This is the straight outer member of a folding drone arm, between the mid-arm joint and the motor pod. 300 are needed a year, and our shop cannot cut carbon fibre.

From the joint's face:
- The joint's sleeve has a 30.1 mm bore from 4 to 46 mm. M3 screws enter it at 32 mm, from above and below.
- The pod's clamp has the same bore. It begins at 269 mm and ends at a floor 311 mm out, and an M3 peg enters from below at 283 mm.
- The rotor's axis is at 365 mm, with 138 N of lift.

Inside, the pod's leads lie in a coil 24.4 mm across that stretches when the arm folds. It must slide freely.

The sockets settle the outside at 30 mm and the length at 307 mm, which leaves the wall and the material.

The coil limits the wall. With 2 mm the bore is 26 mm and the coil has 1.6 mm to spare. With 3 mm the bore would be 24 mm and the coil would not go in.

Strength allows the thinner wall. At the sleeve's mouth the moment is 138 N × 0.319 m = 44 N m, and over 1,155 mm³ that makes 38 MPa. 6061 carries it several times over and comes as stock tube, so the piece is only sawn and drilled.

The holes are 3.1 mm: through both walls at 32 mm, and through the lower wall alone at 283 mm. The outside is painted, but for 42 mm at each end, which is masked. There the sockets leave only 0.05 mm a side, and a coat of paint would fill that and keep the tube out.

The model, in CadQuery:

```python
"""Outer tube."""

import cadquery as cq

TUBE_D, TUBE_WALL = 30, 2
FOLD_X = 256  # from the root, along the arm
POD_X = 621
SLEEVE_LIP = 4
ARM_PEG_X = 32
PEG_HOLE = 3.1
SOCKET_FLOOR = -54
POD_PEG_X = -82

OUTER_TUBE_END = POD_X - FOLD_X + SOCKET_FLOOR
OUTER_TUBE_PEG = POD_X - FOLD_X + POD_PEG_X

tube = (
    cq.Workplane("YZ", origin=(SLEEVE_LIP, 0, 0))
    .circle(TUBE_D / 2)
    .circle(TUBE_D / 2 - TUBE_WALL)
    .extrude(OUTER_TUBE_END - SLEEVE_LIP)
)
tube = tube.cut(
    cq.Workplane("XY", origin=(ARM_PEG_X, 0, -20)).circle(PEG_HOLE / 2).extrude(40)
)
tube = tube.cut(
    cq.Workplane("XY", origin=(OUTER_TUBE_PEG, 0, 0)).circle(PEG_HOLE / 2).extrude(-20)
)

result = tube
```
